In an exoskeleton's hip drives, a disc closes the joint over a flat torsion spring, turns with the leg and carries it in a bearing; eight are needed a year, for dry rooms. Heights run from the spring's outer face and angles from the leg's direction, seen from outside: the bearing, 101.6 mm bore, lies at 1.65 to 8 mm; the spring's two tabs, at radius 45 and 60 and 240 degrees, each have an M4 screw and 6 mm dowels 14 degrees to either side, standing 4 mm proud; a 25 mm encoder starts at 5 mm round a 6 mm shaft; a cap's bush enters within ±24 degrees, between radii 21 and 34, and the cap's two M2.5 screws stand at radius 40 and 0 degrees and at radius 16.5 and 180 degrees. Four screw heads, 9 mm across and 3 high, sit at radius 12.5 and 108, 168, 288 and 348 degrees, and must be stopped after 8 degrees either way. The bearing takes 1.4 kN from the hip's torque, and the stops 47 N m.

The disc has to be stiff at its edge and light between, so I mill it from 7075, 9.5 mm thick. Ten pockets leave a 1.5 mm web and 2 mm ribs; the four beside the tabs are shorter, to leave metal round dowels and screws. A 105.6 mm flange backs the bearing's inner ring.

Only two pads, 0.5 mm high, touch the spring's tabs. The rest of the plate stays clear of the arms as they twist.

Two curved slots in the inner face, 9.3 mm wide, let the screw heads travel 8 degrees and then stop them. Two heads bear at once: 47 N m / 0.025 m gives 1.9 kN each, or 84 MPa on 9 × 2.5 mm. The slots end 0.5 mm above the heads, and 1.5 mm of metal remains under the encoder's seat.

CAD program (FreeCAD, mm):

```python
"""Spring plate. The spring's outer face lies at z = 30, and z runs outward."""

import math
import FreeCAD as App
import Part
from FreeCAD import Vector

RIM_TOP = 38
FACE = 40
MAIN_BEARING = (101.6, 114.3, 6.35)
SPRING_Z = (19.5, 30)
PAD = 0.5
TWIST = 8
TAB_R = 45
TAB_ANGLE = 16
TAB_DOWEL = 14
TABS = (60, 240)
HUB_SCREW_R = 12.5
HUB_SCREWS = (88, 148, 268, 328)
HEAD_SLOT = 9.3
HEAD_LAG = 0.7
PLATE_IN, PLATE_FLANGE, POCKET_FLOOR, POCKET_R, RIB = SPRING_Z[1] + PAD, 105.6, 32, (21, 37, 48.3), 2  # pockets beside a dowel or bolt end at the middle radius
ENCODER_D = 25
ENCODER_Z = (35, 42)
ENCODER_FLOOR = 33.5
CAP_SCREWS = ((-16.5, 0), (40, 0))


def polar(r, angle):
    return Vector(r * math.cos(math.radians(angle)), r * math.sin(math.radians(angle)), 0)


def layer(edges, z0, z1):
    face = Part.Face(Part.Wire(edges))
    face.translate(Vector(0, 0, z0))
    return face.extrude(Vector(0, 0, z1 - z0))


def holes(spots, d, z0, z1):
    return [Part.makeCylinder(d / 2, z1 - z0, Vector(spot[0], spot[1], z0)) for spot in spots]


def arc_slot(r, start, end, width, z0, z1):
    corners = [polar(r + width / 2, start), polar(r + width / 2, end), polar(r - width / 2, end), polar(r - width / 2, start)]
    arcs = [
        Part.Arc(corners[0], polar(r + width / 2, (start + end) / 2), corners[1]),
        Part.Arc(corners[1], polar(r, end) + polar(width / 2, end + 90), corners[2]),
        Part.Arc(corners[2], polar(r - width / 2, (start + end) / 2), corners[3]),
        Part.Arc(corners[3], polar(r, start) + polar(width / 2, start - 90), corners[0]),
    ]
    return layer([arc.toShape() for arc in arcs], z0, z1)


def sector(r0, r1, start, end, rib, r, z0, z1):
    """A ring's sector whose straight sides stand half a rib inside their radii."""
    a0, a1 = [math.degrees(math.asin(rib / 2 / radius)) for radius in (r0, r1)]
    middle = (start + end) / 2
    inner = (polar(r0, start + a0), polar(r0, middle), polar(r0, end - a0))
    outer = (polar(r1, end - a1), polar(r1, middle), polar(r1, start + a1))
    solid = layer([
        Part.Arc(*inner).toShape(),
        Part.LineSegment(inner[2], outer[0]).toShape(),
        Part.Arc(*outer).toShape(),
        Part.LineSegment(outer[2], inner[0]).toShape(),
    ], z0, z1)
    upright = [e for e in solid.Edges if abs(e.Vertexes[0].Z - e.Vertexes[-1].Z) > 1]
    return solid.makeFillet(r, upright)


def turned(profile):
    """Revolves (diameter, z) points about z; a third number chamfers that corner."""
    points = []
    for before, point, after in zip(profile[-1:] + profile[:-1], profile, profile[1:] + profile[:1]):
        here = Vector(point[0] / 2, 0, point[1])
        if point[2:]:
            for other in (before, after):
                way_out = Vector(other[0] / 2, 0, other[1]) - here
                points.append(here + way_out * (point[2] / way_out.Length))
        else:
            points.append(here)
    face = Part.Face(Part.makePolygon(points + points[:1]))
    return face.revolve(Vector(0, 0, 0), Vector(0, 0, 1), 360)


TAB_SCREWS = [polar(TAB_R, tab) for tab in TABS]
TAB_DOWELS = [polar(TAB_R, tab + side * TAB_DOWEL) for tab in TABS for side in (-1, 1)]
SLIP = 0.03
JOURNAL = 0.01


def tab_pads():
    return [arc_slot(TAB_R, tab - TAB_DOWEL, tab + TAB_DOWEL, 9, SPRING_Z[1], PLATE_IN) for tab in TABS]


def lead_window():
    return sector(POCKET_R[0], 34, -24, 24, RIB, 3.2, PLATE_IN, FACE)


def lead_channel():
    z0 = ENCODER_Z[0] + 1
    return Part.makeBox(16, 6.4, FACE - z0, Vector(10, -3.2, z0))  # for the encoder's lead


def side_plate(short_pockets):
    """The ribbed disc that turns with the distal link; x runs along that link."""
    seat = MAIN_BEARING[0] + JOURNAL
    plate = turned([(12, PLATE_IN), (seat, PLATE_IN, 0.5), (seat, RIM_TOP), (PLATE_FLANGE, RIM_TOP), (PLATE_FLANGE, FACE),
                    (ENCODER_D + 0.1, FACE, 0.4), (ENCODER_D + 0.1, ENCODER_Z[0]), (12, ENCODER_Z[0])])
    for start in range(30, 330, 30):
        plate = plate.cut(sector(POCKET_R[0], POCKET_R[1 if start in short_pockets else 2], start, start + 30, RIB, 3.2, POCKET_FLOOR, FACE))
    plate = plate.cut(lead_window())
    plate = plate.cut(lead_channel())
    return plate.cut(holes(CAP_SCREWS, 2.5, FACE - 5.8, FACE))


def hub_angles(way):
    """Of the hub's screws, from the distal link; way: 1 at a knee, and -1 where the spring is turned over."""
    return sorted(TABS[0] + way * (angle - TAB_ANGLE) for angle in HUB_SCREWS)


way = -1

angles, play = hub_angles(way), TWIST - HEAD_LAG
plate = side_plate([tab - step for tab in TABS for step in (0, 30)])
plate = plate.fuse(tab_pads()).removeSplitter()
for first, last in (angles[:2], angles[2:]):  # the heads of the hub's screws meet these slots' ends, which stop the spring's twist
    plate = plate.cut(arc_slot(HUB_SCREW_R, first - play, last + play, HEAD_SLOT, PLATE_IN, ENCODER_FLOOR))
plate = plate.cut(holes(TAB_DOWELS, 6 + SLIP, SPRING_Z[1], SPRING_Z[1] + 6))
plate = plate.cut(holes(TAB_SCREWS, 4.5, SPRING_Z[1], FACE))
plate = plate.cut(holes(TAB_SCREWS, 8, FACE - 6, FACE))

result = plate.removeSplitter()
Part.show(result)
```
